Robot fingers close on a car wheel from outside, and each finger touches the rim at two points through this part. There are eight on a robot, so 16,000 a year.

The rim is aluminium, 430 mm across, and its lip is 6 mm wide. With the wheel in place the lip lies 10 to 16 mm above the finger's flat face. The finger is 20 mm thick and has an M10 thread at each point, 231 mm from the wheel's centre. Each finger pushes with 650 N, and its two contacts sit 35° either side of the push.

The wheel must not slide out along its own axis, even if coolant makes everything slippery. It may also arrive several millimetres too high or low and should find its own way in. A worn contact should be quick to renew.

Friction cannot be trusted when wet, so the lip has to be held by shape. A round piece with a V groove does that and is turned in one chucking from C45 bar, then zinc-plated against coolant.

The groove's floor is 32 mm across, since 215 + 16 makes the 231 mm from the wheel's centre. It is 6 mm wide and lies 10 mm up, where the lip is. The flanks rise at 45° to 48 mm outside, which opens the mouth to 22 mm. A lip that arrives up to 8 mm too high or low is led in. To escape sideways the wheel would have to push the fingers apart.

Each contact carries 650 / (2 x cos 35°) = 400 N, which is light for steel this thick. An 11 mm hole takes an M10 screw that clamps the piece to the finger. When one spot is worn, loosen the screw and turn it to a fresh one.

The part in build123d (millimetres):

```python
"""Grip roller."""

import math
from collections import namedtuple
from build123d import *

def polar(r, angle):
    return r * math.cos(math.radians(angle)), r * math.sin(math.radians(angle))


def up(z):
    return Pos(0, 0, z)


FLIP = Rot(180, 0, 0)
Seat = namedtuple("Seat", "at d height cored fit", defaults=(0, False))  # a round floor at "at", cleared to "height" above it
Bore = namedtuple("Bore", "at d depth cored")  # an H7 bore below "at", opened from a cored or drilled hole
Flat = namedtuple("Flat", "at length width height cored", defaults=(False,))  # a faced pad, or a frame round a cored hole
Gland = namedtuple("Gland", "at d")  # an O-ring's groove in a face
Groove = namedtuple("Groove", "at d width bore")  # a circlip groove whose lower flank lies at "at"
Spigot = namedtuple("Spigot", "at d height outside")  # a register that stands on "at"
Ramp = namedtuple("Ramp", "at d rise")  # a 30 degree lead-in for a seal, in a bore's mouth or, with a negative rise, on a spigot's end
Undercut = namedtuple("Undercut", "at d width outside")  # the back of a flange, faced with a disc cutter
BackSeat = namedtuple("BackSeat", "at d depth bore")  # a seal's seat with its lead-in, which opens away from the tool below a narrower bore
Rim = namedtuple("Rim", "at back circles", defaults=(False, False))  # the faces on "at" have their outer edges broken; back: those that look away from the tool; circles: only free round bosses
PITCH = {4: 0.7, 5: 0.8, 6: 1, 8: 1.25, 10: 1.5, 12: 1.75, 14: 1.5, 16: 2, 20: 2.5, 24: 2, 40: 1.5}
CLEARANCE = {4: 4.5, 5: 5.5, 6: 6.6, 8: 9, 10: 11, 12: 13.5, 16: 17.5, 20: 24}
LEAD_IN = 0.5
SEAL_LEAD = 1.5
RAMP_SLOPE = math.tan(math.radians(30))
RIM_LIP = 6
ROLLER_ROOT = 32
ROLLER_FLANK = 8
ROLLER_CHEEK = 10
ROLLER_LENGTH = 2 * ROLLER_CHEEK + RIM_LIP
MITRE_FACE, MITRE_ROOT, MITRE_CROWN = 9, 1.2, 0.75  # for mitre gears only, not used in this part
Turned = namedtuple("Turned", "outside inside start land", defaults=((), 0, 0))  # land: the diameter on to which a lip seal is led by a ramp
GRIP_ROLLER = Turned([(ROLLER_ROOT + 2 * ROLLER_FLANK, ROLLER_CHEEK), (ROLLER_ROOT, ROLLER_CHEEK + RIM_LIP), (ROLLER_ROOT + 2 * ROLLER_FLANK, ROLLER_LENGTH)], [(CLEARANCE[10], ROLLER_LENGTH)])


def spun(at, points):
    """A solid of revolution about the place's z, from corners (r, z) or (r, z, radius)."""
    with BuildPart() as body:
        with BuildSketch(Plane.XZ) as section:
            add(Face(Wire.make_polygon([p[:2] for p in points])))
            for r, z, radius in (p for p in points if len(p) == 3):
                fillet(section.vertices().sort_by_distance((r, z, 0))[0], radius)
        revolve(axis=Axis.Z)
    return body.part.solid().moved(at)


def rod(d, z0, z1, at=Location()):
    return Solid.make_cylinder(d / 2, abs(z1 - z0)).moved(at * up(min(z0, z1)))


def block(length, width, z0, z1, at=Location()):
    return Solid.make_box(length, width, abs(z1 - z0)).moved(at * Pos(-length / 2, -width / 2, min(z0, z1)))


def cut(*solids):
    add(list(solids), mode=Mode.SUBTRACT)


def chips(feature):
    """What one machined feature takes away."""
    f, c = feature, LEAD_IN
    if isinstance(f, Flat):
        return [block(f.length, f.width, 0, f.height, f.at)]
    r = f.d / 2
    if isinstance(f, Gland):
        return [face_groove(f.d).moved(f.at * FLIP)]
    if isinstance(f, Groove):
        return [rod(f.d, 0, f.width, f.at)]
    if isinstance(f, Ramp):
        return [spun(f.at, [(r + f.rise, 0), (r - f.rise / 2, -1.5 * abs(f.rise) / RAMP_SLOPE), (r - f.rise / 2, 0)])]
    if isinstance(f, Undercut):
        return [rod(f.outside, 0, f.width, f.at) - rod(f.d, 0, f.width, f.at)]
    if isinstance(f, BackSeat):
        return [spun(f.at, [(0, 0), (r, 0), (r, SEAL_LEAD / RAMP_SLOPE - f.depth), (r + SEAL_LEAD + RAMP_SLOPE, -f.depth - 1), (0, -f.depth - 1)])]
    if isinstance(f, Spigot):
        return [spun(f.at, [(r, 0), (f.outside / 2, 0), (f.outside / 2, f.height), (r - c, f.height), (r, f.height - c)])]
    if isinstance(f, Seat):
        return [spun(f.at, [(0, 0), (r, 0), (r, f.height - c), (r + c, f.height), (0, f.height)]) if f.fit else rod(f.d, 0, f.height, f.at)]
    if isinstance(f, Bore):
        return [spun(f.at, [(0, -f.depth), (r, -f.depth), (r, -c), (r + c, 0), (0, 0)])]
    core = r - (f.fine or PITCH[f.d]) / 2 if f.tapped else r
    wall = [(r, 0), (r, -f.tapped), (core, -f.tapped)] if f.tapped else [(r, 0)]
    hole = spun(Location(), [(0, 0), *wall, (core, -f.depth), (0, -f.depth - (0 if f.flat else core * math.tan(math.radians(20))))])
    return [hole.moved(f.at * Pos(x, y)) for x, y in f.points]


def machine(features):
    for feature in features:
        if not isinstance(feature, Rim):
            cut(*chips(feature))


def contour(steps, start, inside=False, land=0):
    """Corners (r, z) of a stepped surface, with a lead-in or the step's own radius on each edge that stands out."""
    way, points = (1 if inside else -1), []
    for k, (d, end, *radius) in enumerate(steps):
        r, z = d / 2, (steps[k - 1][1] if k else start)
        rise, run = (SEAL_LEAD, round(SEAL_LEAD / RAMP_SLOPE, 1)) if d == land else (LEAD_IN, LEAD_IN)
        beside = (steps[:k], steps[k + 1:]) if inside else (steps[:k][-1:], steps[k + 1:k + 2])
        proud = [d >= 14 and all(way * (other[0] - d) > 3 for other in side) for side in beside]
        points += [(r + way * rise, z), (r, z + run)] if proud[0] else [(r, z)]
        points += [(r, end, *radius)] if radius or not proud[1] else [(r, end - run), (r + way * rise, end)]
    return points


def mitre_head(teeth, back):
    """Corners (r, z) of a mitre gear's blank: toe, face cone, crown, back cone and rim."""
    m, pitch_r = teeth.module, teeth.module * teeth.count / 2
    toe, slant, crown = 1 - MITRE_FACE / (pitch_r * math.sqrt(2)), m / math.sqrt(2), pitch_r + MITRE_CROWN
    crest, root = (pitch_r + slant, pitch_r - slant), (pitch_r - 1.3 * slant, pitch_r + 1.3 * slant)
    return [(root[0] * toe, root[1] * toe), (crest[0] * toe, crest[1] * toe), (crown, crown * crest[1] / crest[0]), (crown, pitch_r - MITRE_CROWN), root, (root[0], back)]


def blank(shape, mitre=None):
    outside, start = contour(shape.outside, shape.start, land=shape.land), shape.start
    if mitre:
        outside = [*mitre_head(mitre, start), (shape.outside[0][0] / 2, start), *outside[2:]]
        start = outside[0][1]
    return spun(Location(), outside + contour(shape.inside or [(0, shape.outside[-1][1])], start, True)[::-1])


def half_tooth(module, count, r, thinning):
    """Half the angle of a 20 degree involute tooth at radius r."""
    pressure = math.radians(20)
    roll = math.acos(min(1, module * count / 2 * math.cos(pressure) / r))
    return math.degrees((math.pi / 2 - thinning / module) / count + math.tan(pressure) - pressure - math.tan(roll) + roll)


def mitre_flank(teeth):
    """Points (across, height) from root to crest on one flank of a tooth gap, at the heel."""
    m, n = teeth.module, teeth.count * math.sqrt(2)
    points = [polar(r, 180 / n - half_tooth(m, n, r, teeth.backlash / 2)) for r in (m * (n / 2 - 1.1 + 0.26 * k) for k in range(10))]
    return [(across, r - m * n / 2) for r, across in points]


def on_cone(teeth, across, height, scale=1):
    """A point of the heel's section, scaled toward the apex."""
    pitch_r = teeth.module * teeth.count / 2
    return Vector(pitch_r + height / math.sqrt(2), across, pitch_r - height / math.sqrt(2)) * scale


def mitre_gaps(teeth):
    sections = []
    for scale in (0.65, 1.04):
        left, right = ([on_cone(teeth, side * u, h, scale) for u, h in mitre_flank(teeth)] for side in (1, -1))
        sections.append(Wire([Edge.make_spline(left), Edge.make_line(left[-1], right[-1]), Edge.make_spline(right[::-1]),
                              Edge.make_three_point_arc(right[0], on_cone(teeth, 0, -MITRE_ROOT * teeth.module, scale), left[0])]))
    gap = Solid.make_loft(sections, ruled=True)
    return [gap.rotate(Axis.Z, 360 * k / teeth.count) for k in range(teeth.count)]


def turned(shape, *removed, holes=(), mitre=None):
    with BuildPart() as piece:
        add(blank(shape, mitre))
        if mitre:
            cut(*mitre_gaps(mitre))
        for solid in removed:
            cut(solid)
        machine(holes)
    return piece.part


def bush(bore, outside, length):
    with BuildPart() as piece:
        with BuildSketch():
            Circle(outside / 2)
            Circle(bore / 2, mode=Mode.SUBTRACT)
        extrude(amount=length)
    return piece.part


CORD_GROOVE = (3.5, 2.5)


def face_groove(d, z=0):
    return bush(d - CORD_GROOVE[0], d + CORD_GROOVE[0], CORD_GROOVE[1]).moved(up(z))


r, low, high, flank = ROLLER_ROOT / 2, ROLLER_CHEEK, ROLLER_CHEEK + RIM_LIP, ROLLER_FLANK + 1

result = turned(GRIP_ROLLER, spun(Location(), [(r, low), (r + flank, low - flank), (r + flank, high + flank), (r, high)]))
```
